- Leads leaves up from a flexible hose into the elbow of a rover's suction duct.
- Datum: the elbow's lower end face, on the vertical duct axis.
- Elbow: 72 mm outside, 66 mm bore. From its end face a socket goes up, 69.2 mm across and 8 deep. The joint is glued.
- Hose: 69.1 mm bore, held from outside by a worm-drive clip 8 mm wide. It must come off for clearing.
- A clamp grips the hose again, its top 225 mm below the datum. At least 100 mm of hose must stay free above it, to flex.
- Suction up to 1 kPa; air at about 10 m/s with dry leaves and grit.
- Shaped parts may be up to 200 mm high. One a year.

The tube keeps the elbow's 66 mm bore from end to end, so leaves meet no step at the glued joint. Above, a 69 mm spigot enters the socket by 8 mm. The body is 72 mm across, flush with the elbow, and 98 mm long.

Below, a second 69 mm spigot takes the hose. Its 16 mm give the 8 mm clip room to sit fully on it. It ends 114 mm below the datum, which leaves 111 mm of free hose above the clamp. The price is a 1.5 mm edge inside the hose that faces the leaves, where long stalks may catch; the clip lets the hose off to clear them.

Printed upright in PLA, the tube is 122 mm high. Between spigot and body a 45-degree cone replaces a flat step, so it needs no support. A wall of 3 mm, and 1.5 at the spigots, is ample for 1 kPa.

CAD program (build123d, mm):

```python
"""Down tube. z = 0 is the seam with the elbow."""

from build123d import *

LEAD_IN = 0.5
DUCT = 72
DUCT_WALL = 3
DUCT_BORE, SPIGOT, DUCT_LAP, DOWN_TUBE, HOSE_CUFF = DUCT - 2 * DUCT_WALL, 69, 8, 98, 16


def outline(points, plane=Plane.XY):
    with BuildSketch(plane) as sketch:
        Polygon(*points, align=None)
    return sketch.sketch


def turned(profile):
    """A body of revolution about z from its (radius, z) outline."""
    with BuildPart() as piece:
        revolve(outline(profile, Plane.XZ), Axis.Z)
    return piece.part


bore, r, spigot, foot = DUCT_BORE / 2, DUCT / 2, SPIGOT / 2, -DOWN_TUBE

result = turned([(bore, DUCT_LAP), (bore, foot - HOSE_CUFF), (spigot - 0.3, foot - HOSE_CUFF), (spigot, foot - HOSE_CUFF + 1), (spigot, foot),
               (r, foot + r - spigot), (r, -LEAD_IN), (r - 0.3, 0), (spigot, 0), (spigot, DUCT_LAP - 1), (spigot - 0.3, DUCT_LAP)])
```
